In our welding robot the elbow is driven from the shoulder through a rod. You are designing the crank that moves the rod.

Datum is the shoulder axis and the arm's middle plane. The reducer's output ends 54 mm from that plane in a spigot 104 mm across and 3.5 mm high, with six M12 bolts on an 84 mm circle. An O-ring 56 × 3 must seal its end face inside the bolts, and old grease needs a way out. The rod's pin, 20 mm across, lies 240 mm from the axis in the middle plane. It carries two tapered bearings 20 × 42 × 15, inside a fork 38 mm wide.

The turret's cheek begins at 84 mm. The reducer stands out of it: its fixed case, 160 mm across, reaches to 62 mm from the middle plane, and behind the spigot its output is 134 mm across. Apart from the reducer, a radius of 105 is free round the axis between 16 and 84 mm; from 16 to −22 mm only a radius of 50, and the lever's path.

Peak torque is 930 N m. The rod pulls with up to 11.3 kN, at 20° to the crank. Volume: 300 a year.

The crank has to step sideways, from a reducer face at 54 mm to a rod in the middle plane, and a casting does that in one piece. Ductile iron takes the reversing load and holds the bearing cups tightly. Its weight costs little so close to the axis.

The lever is 34 mm thick at the eye, which leaves 2 mm to each side of the fork and 5 mm to the −22 plane. Its neck, about 34 mm high, is the slimmest place. There 3.9 kN × 52 mm bends it to about 31 MPa, and the rod's pull along the crank adds 9.

Both cups stop on a rib 4 mm wide. The eye keeps about 10 mm of wall round them.

A hub carries the spigot's seat, the O-ring groove and the M12 threads. Round it a thin rim runs to 5 mm from the cheek and shelters the reducer's seal. A drilling leads old grease out through the hub, and a pipe takes it through the rim. The hub is bored from one side, the eye from both.

CAD program (OpenSCAD, mm):

```openscad
// Crank.

$fn = 96;

CRANK_LENGTH = 240;
// of the sand castings
DRAFT = 1;
STOCK = 2.5;
CHEEK_OUT = 118;
FLANGE_T = 16;
RV_OUT = 80;
CARRIER_PILOT = 104;
CARRIER_CIRCLE = 84;
PILOT_DEPTH = 3;
CARRIER_GROOVE = [54, 62, 2.3];  // inside, outside, deep
DRAIN_R = 59;
DRAIN_ANGLE = 240;
DRAIN_LENGTH = 45;
GREASE_WAY = 48;
HUB_Y = CHEEK_OUT + FLANGE_T - RV_OUT;
ARM_ROOT = 79;
EYE_HALF = 17;
EYE_RIB = 4;
BEARING_32004 = [20, 42, 15];  // bore, outside, width
CUP_TIGHT = 0.045;
PITCH = [[6, 1], [12, 1.75]];
TAP_DRILL = [[6, 5], [12, 10.2]];

CRANK_DISC_Y = 20;
CRANK_FACE = [[0, 0, 45], [CRANK_LENGTH - 52, -47, -30], [CRANK_LENGTH, 0, 31], [CRANK_LENGTH - 52, 47, -30]];
CRANK_STEP = 112;
CRANK_GATE = -101;
// from each side: the cups stop on a rib
EYE_BORE = [[BEARING_32004[1] - CUP_TIGHT, EYE_HALF - EYE_RIB / 2], [37, EYE_HALF + 1]];


// The solid that a half section of (r, z) sweeps about z.
module lathed(points) {
    rotate_extrude() polygon(points);
}

// A tapped hole along -z; its core ends in the drill's point.
module tap(d, depth, deep) {
    r = d / 2;
    core = lookup(d, TAP_DRILL) / 2;
    lathed([[0, 1], [r, 1], [r, -depth], [core, -depth], [core, -deep], [0, -deep - core * tan(20)]]);
}

// A stepped bore along -z: (across, down to), with a lead-in at its mouth.
module seat(steps) {
    last = len(steps) - 1;
    lathed([
        [0, 0.5],
        [steps[0][0] / 2 + 1, 0.5],
        for (k = [0:last]) each [
            [steps[k][0] / 2, k == 0 ? -0.5 : -steps[k - 1][1]],
            [steps[k][0] / 2, -steps[k][1]]
        ],
        [0, -steps[last][1]]
    ]);
}

// Round the grease well in a carrier's seat: its O-ring is squeezed 23% and fills 77%
module carrier_groove() {
    inside = CARRIER_GROOVE[0];
    outside = CARRIER_GROOVE[1];
    deep = CARRIER_GROOVE[2];
    lathed([[inside / 2, -deep], [outside / 2, -deep], [outside / 2, 1], [inside / 2, 1]]);
}

function turn(angle) = ((angle % 360) + 360) % 360;

// Where the belt leaves circle a for circle b.
function normal(a, b) =
    atan2(b[1] - a[1], b[0] - a[0]) - acos((a[2] - b[2]) / norm([b[0] - a[0], b[1] - a[1]]));

// An edge that runs anticlockwise round circles (u, v, r) like a belt; a negative r is a hollow.
function outline(c, inset, z) = [
    for (k = [0:len(c) - 1])
        let (
            n = len(c),
            p = c[k],
            t0 = normal(c[(k + n - 1) % n], p),
            t1 = normal(p, c[(k + 1) % n]),
            sweep = p[2] > 0 ? turn(t1 - t0) : -turn(t0 - t1),
            steps = ceil(abs(sweep) / 2)
        )
        for (i = [0:steps])
            let (t = t0 + sweep * i / steps, r = p[2] - inset)
            [p[0] + r * cos(t), p[1] + r * sin(t), z]
];

// Narrows downwards from z.
module drafted(c, height, z) {
    upper = outline(c, 0, z);
    lower = outline(c, height * tan(DRAFT), z - height);
    n = len(upper);
    polyhedron(
        points = concat(upper, lower),
        faces = [
            [for (i = [n - 1:-1:0]) i],
            [for (i = [n:2 * n - 1]) i],
            for (i = [0:n - 1])
                let (j = (i + 1) % n)
                each [[i, j, n + j], [i, n + j, n + i]]
        ]
    );
}

// The way out for a reducer's old grease: through the hub, and by a pipe through the rim
module drain(y) {
    rotate([0, 0, -DRAIN_ANGLE]) translate([DRAIN_R, 0, y]) rotate([0, 90, 0]) {
        translate([0, 0, DRAIN_LENGTH - 12.5]) cylinder(d = 10, h = 13.5);
        tap(6, 8, GREASE_WAY);
    }
}

module crank_skin() {
    face = HUB_Y + PILOT_DEPTH + STOCK;
    web = CRANK_DISC_Y + 9;
    drafted(CRANK_FACE, CRANK_DISC_Y + EYE_HALF + STOCK, CRANK_DISC_Y);
    lathed([
        [0, CRANK_DISC_Y], [102, CRANK_DISC_Y], [100.5, ARM_ROOT], [95.5, ARM_ROOT],
        [94, web + 3], [91, web], [61, web], [58, web + 3], [57, face],
        [23, face], [20, web - 6], [0, web - 6]
    ], $fn = 192);
}

// round pieces on an axis across the arm
rotate([-90, 0, 0])
difference() {
    crank_skin();

    // faces of the eye
    translate([-60, -60, -30]) cube([360, 120, 30 - EYE_HALF]);
    translate([CRANK_STEP, -60, EYE_HALF]) cube([300 - CRANK_STEP, 120, 30 - EYE_HALF]);

    // face of the hub
    translate([0, 0, HUB_Y + PILOT_DEPTH]) cylinder(d = 130, h = ARM_ROOT - HUB_Y - PILOT_DEPTH);

    // flat at the gate
    translate([-110, -30, 0]) cube([CRANK_GATE + 110, 60, CRANK_DISC_Y + 18]);

    // carrier's seat
    translate([0, 0, HUB_Y + PILOT_DEPTH]) seat([[CARRIER_PILOT, PILOT_DEPTH]]);
    translate([0, 0, HUB_Y]) carrier_groove();

    // bearings in the eye
    for (s = [0, 1])
        mirror([0, 0, s]) translate([CRANK_LENGTH, 0, EYE_HALF]) seat(EYE_BORE);

    // carrier's screws
    for (k = [0:5])
        rotate([0, 0, 30 + k * 60]) translate([CARRIER_CIRCLE / 2, 0, HUB_Y])
            tap(12, 23, 23 + 2 * lookup(12, PITCH));

    drain(HUB_Y - 12);
}
```
